We need the piece that carries a 1.2 kg welding torch on a robot's wrist. It bolts to the flat front of a round insulating spacer, 50 mm across; take the centre of that face as the datum, with the flange axis pointing ahead.

Four M6 screws on a 40 mm circle, on the diagonals, run in insulating bushes of 8 mm diameter, 11.8 mm long under their flanges. Two 5 mm dowel holes in the spacer lie 18 mm above and 10 mm below the centre. The plane of the torch's flat underside passes through a point 13 mm ahead and 90 mm up and slopes down by 4°. Along the slope from that point, the flat runs from 48 to 105 mm and has M6 threads at 61 and 94 mm, a 4 mm dowel hole at 54 mm, 12 mm to one side, and a dowel slot at 100 mm, 12 mm to the other.

A refitted torch must return to its place. If the wire's tip hits something, about 27 N m bends the part at the spacer. 600 a year.

Seen from the side, this is an upright leg and a sloping seat, and nothing changes across its width. So it is milled as one profile from 6061-T6, 40 mm wide, with no weld to distort the 4°.

The leg is 12 mm thick, 0.2 mm more than the bushes' length, so the screws clamp the leg and not the bushes' ends. Its weakest section runs through two of the 8 mm holes, where 24 mm of width remain: 27,000 / (24 × 12² / 6) ≈ 47 MPa, far below the alloy's yield point of about 275. A slanted inner corner stiffens the turn from leg to seat.

The seat is 112 mm long and 14 mm thick. It has clearance holes for the torch's two screws, and two pressed-in 4 mm dowels. They stand 52 mm apart on a diagonal, the widest spread that the torch's holes allow, so their small play turns the torch as little as possible.

Two 5 mm dowels in the leg place the bracket on the spacer. They are pressed in 6 mm deep, from the spacer's side only.

The model, in FreeCAD:

```python
"""Torch bracket. The origin lies on the flange axis, 117 mm behind the spacer's front face; x points ahead and z up."""

import math
import FreeCAD as App
import Part
from FreeCAD import Vector

FLANGE_X = 100
DRILL_POINT = 140
CLEARANCE = {3: 3.4, 4: 4.5, 5: 5.5, 6: 6.6, 8: 9, 16: 18}
X = Vector(1, 0, 0)
Y = Vector(0, 1, 0)
Z = Vector(0, 0, 1)


def rounded(points, y):
    """The edges round a profile in which a point (x, z, r) is a corner rounded by r."""
    corners = [Vector(x, y, z) for x, z, r in points]
    ends = []
    for k, at in enumerate(corners):
        r = points[k][2]
        a = (corners[k - 1] - at).normalize()
        b = (corners[(k + 1) % len(corners)] - at).normalize()
        half = a.getAngle(b) / 2
        middle = (a + b).normalize()
        ends.append((at + a * (r / math.tan(half)), at + middle * (r / math.sin(half) - r), at + b * (r / math.tan(half))))
    edges = []
    for corner, following in zip(ends, ends[1:] + ends[:1]):
        edges.append(Part.Arc(*corner).toShape())
        edges.append(Part.LineSegment(corner[2], following[0]).toShape())
    return edges


def blind_hole(d, depth, at, direction):
    """A drilled hole from its mouth along direction, with the drill's point at its floor."""
    r = d / 2
    point = r / math.tan(math.radians(DRILL_POINT / 2))
    bore = Part.makeCylinder(r, depth, at, direction)
    return bore.fuse(Part.makeCone(r, 0, point, at + direction * depth, direction))


def through_hole(d, depth, at, direction):
    """A hole from its mouth along direction, cut 1 mm past both faces."""
    return Part.makeCylinder(d / 2, depth + 2, at - direction, direction)


FLANGE_PCD = 40
SPACER_T, TORCH_LEG = 17, 12
BUSH_D = 8
DOWEL_D, DOWEL_SUNK = 5, 6
TORCH_AT = App.Placement(Vector(130, 0, 90), App.Rotation(Y, 4))
BRACKET_WIDTH, TORCH_SEAT, TORCH_SEAT_T = 40, 112, 14
TORCH_BOLTS = [Vector(x, 0, 0) for x in (61, 94)]
TORCH_BOLT_M = 6
TORCH_DOWELS = [Vector(54, 12, 0), Vector(100, -12, 0)]  # a refitted torch brings its wire back within 0.2
TORCH_DOWEL_D = 4


def seat(along, up, r):
    p = TORCH_AT.multVec(Vector(along, 0, up))
    return p.x, p.z, r


x = FLANGE_X + SPACER_T
outline = [
    (x, -27, 2),
    (x + TORCH_LEG, -27, 2),
    (x + TORCH_LEG, 58, 8),
    seat(18, -TORCH_SEAT_T, 8),
    seat(TORCH_SEAT, -TORCH_SEAT_T, 2),
    seat(TORCH_SEAT, 0, 2),
    seat(0, 0, 6),
    (x, 78, 6),
]
profile = Part.Face(Part.Wire(rounded(outline, -BRACKET_WIDTH / 2)))
bracket = profile.extrude(Y * BRACKET_WIDTH)

cuts = []

# bushes
for k in range(4):
    angle = math.radians(45 + 90 * k)
    at = Vector(x, FLANGE_PCD / 2 * math.cos(angle), FLANGE_PCD / 2 * math.sin(angle))
    cuts.append(through_hole(BUSH_D, TORCH_LEG, at, X))

# spacer dowels
for z in (18, -10):
    cuts.append(blind_hole(DOWEL_D, DOWEL_SUNK + 1, Vector(x, 0, z), X))

# torch screws and torch dowels
down = TORCH_AT.Rotation.multVec(Z * -1)
for spot in TORCH_BOLTS:
    cuts.append(through_hole(CLEARANCE[TORCH_BOLT_M], TORCH_SEAT_T, TORCH_AT.multVec(spot), down))
for spot in TORCH_DOWELS:
    cuts.append(through_hole(TORCH_DOWEL_D, TORCH_SEAT_T, TORCH_AT.multVec(spot), down))

result = bracket.cut(cuts)
Part.show(result)
```
